A gas spring balances the lifting door of an airlock. Its upper end needs a fixed point to hang on, and that is your part: it stands square on the flat face of a 40 mm square stainless 304 arm and is welded there.

The spring ends in a ball stud with an M8 thread, 10 mm long. The ball's centre is 13 mm above the stud's shoulder and must lie 64.5 mm from the arm's face. The spring pushes sideways on the ball with up to 400 N, at every opening of the door.

When the door is fully open its rim stops 31 mm from your part's axis. Leave at least 15 mm of air there. The room is dry, with ethanol about.

The ball's place fixes the length: 64.5 − 13 = 51.5 mm. The door limits the radius to 16 mm, and every millimetre saved widens the gap, so I look for the thinnest bar that is amply strong.

At the weld the spring bends it with 400 x 64.5 = 25,800 N mm. An 18 mm round has a section modulus of 573 mm³, which gives 45 MPa. That is low enough for a welded 304 part loaded at each opening, and it leaves 22 mm to the door. The same steel as the arm makes a plain weld.

It is turned from bar: faced, chamfered 1 mm at the free end, drilled and tapped M8. The thread is 13 mm deep for a 10 mm stud, so the stud's shoulder seats before the thread runs out.

The part in OpenSCAD (millimetres):

```openscad
// Spring boss.

$fn = 96;

STUD_L = 56;
BAR_PLAY = 0.5;
BAR_T = 30;
BAR_Z = STUD_L + BAR_PLAY;
BAR_TOP = BAR_Z + BAR_T;
LEAF_T = 10;
SPRING_RISE = 13;
SPRING_Z = BAR_TOP - LEAF_T - SPRING_RISE;
ARM_BACK = 1;
BOSS_D = 18;
BOSS_L = SPRING_Z - SPRING_RISE + ARM_BACK;
BOSS_THREAD_L = LEAF_T + 3;
BOSS_CHAMFER = 1;
COARSE = [[3, 0.5], [4, 0.7], [5, 0.8], [6, 1], [8, 1.25], [12, 1.75]];
TAP_DRILL = [[3, 2.5], [5, 4.2], [6, 5], [8, 6.8], [12, 10.2]];
DRILL_POINT = 140;

module turned(points) {
    rotate_extrude()
        polygon(points);
}

// Depth of the tap drill under a blind thread.
function drilled(m, deep) = deep + 1.6 * lookup(m, COARSE);

// A blind tapped hole from z = 0 downward, as a cutter.
module tapped(m, deep) {
    r = lookup(m, TAP_DRILL) / 2;
    floor_z = -drilled(m, deep);
    turned([
        [0, 1],
        [m / 2, 1],
        [m / 2, -deep],
        [r, -deep],
        [r, floor_z],
        [0, floor_z - r / tan(DRILL_POINT / 2)]
    ]);
}

module boss(d, length) {
    difference() {
        turned([
            [0, 0],
            [d / 2, 0],
            [d / 2, length - BOSS_CHAMFER],
            [d / 2 - BOSS_CHAMFER, length],
            [0, length]
        ]);
        translate([0, 0, length])
            tapped(8, BOSS_THREAD_L);
    }
}

boss(BOSS_D, BOSS_L);
```
